- Purpose: earths a loose steel spill plate to the metal base of a balance, so that static charge does not disturb the reading.
- Datum: axis of an M4 housing screw, and the top of the 10 mm sealing washer under its head. The screw leads to the base.
- Spill plate: its level underside is 9.8 mm above the datum. It weighs 4 N and only lies in place, on two gutters 90 mm to either side of its middle. The screw is 72 mm to the right of that middle.
- The contact must hold by itself each time the plate is put back, and must not lift the plate.
- A moving weighing arm begins 10 mm in front of the screw axis and may not be touched. The space behind the screw is free for 40 mm.
- Damp and 70% ethanol can reach it.
- One per balance, 4,000 a year.

The plate is lifted off for every wash, so the contact has to be a spring that needs no attention. Hard 301 strip keeps its spring and does not rust. It is laser cut and formed.

The force has an upper limit. Pushing 72 mm right of the middle, the spring would tip the plate about its left gutter at 4 × 90 / 162 = 2.2 N. A strip 0.2 mm thick and 8 mm wide is soft enough. It is formed 6° steeper than it sits, so the plate presses it down by about 2 mm: 3 × 193,000 × 0.0053 × 2 / 22³ = 0.6 N.

From the screw it rises rearward, away from the weighing arm, over a length of 20 mm. A short level end lies against the plate, so no cut edge scrapes it. The bends have an inside radius of 1 mm, five times the thickness, because hard strip cracks in tight bends. The hole is 4.3 mm, for the M4 screw.

The part in CadQuery (millimetres):

```python
"""Earth spring. Held by a screw of the housing, it presses on the shield plate from below with 0.6 N and earths it to the base.

Drawn as it sits, pressed down by the plate; it is formed 6 degrees steeper."""

import math

import cadquery as cq

DECK_Z = 74
SHIELD_T = 1.2
PLATEAU_Z = 86.5
SEAL_WASHER_T = 1.5
EARTH_T = 0.2
EARTH_W = 8

EARTH_H, EARTH_R, EARTH_HOLE = PLATEAU_Z - SHIELD_T - DECK_Z - SEAL_WASHER_T, 5 * EARTH_T, 4.3

# Shift of the sheet's corners from the middle line at each bend
slope = math.atan2(EARTH_H - EARTH_T, 27 - 7)
miter = EARTH_T / 2 * math.tan(slope / 2)

outline = [
    (-5, 0),
    (7 + miter, 0),
    (27 + miter, EARTH_H - EARTH_T),
    (31, EARTH_H - EARTH_T),
    (31, EARTH_H),
    (27 - miter, EARTH_H),
    (7 - miter, EARTH_T),
    (-5, EARTH_T),
]
spring = cq.Workplane("YZ").polyline(outline).close().extrude(EARTH_W / 2, both=True)

# Bends: inside radius EARTH_R, outside radius one thickness more
for (y, z), radius in [
    (outline[6], EARTH_R),
    (outline[1], EARTH_R + EARTH_T),
    (outline[2], EARTH_R),
    (outline[5], EARTH_R + EARTH_T),
]:
    spring = spring.edges("|X").edges(cq.selectors.NearestToPointSelector((0, y, z))).fillet(radius)

# Screw hole
spring = spring.cut(cq.Workplane("XY").circle(EARTH_HOLE / 2).extrude(EARTH_T))

result = spring
```
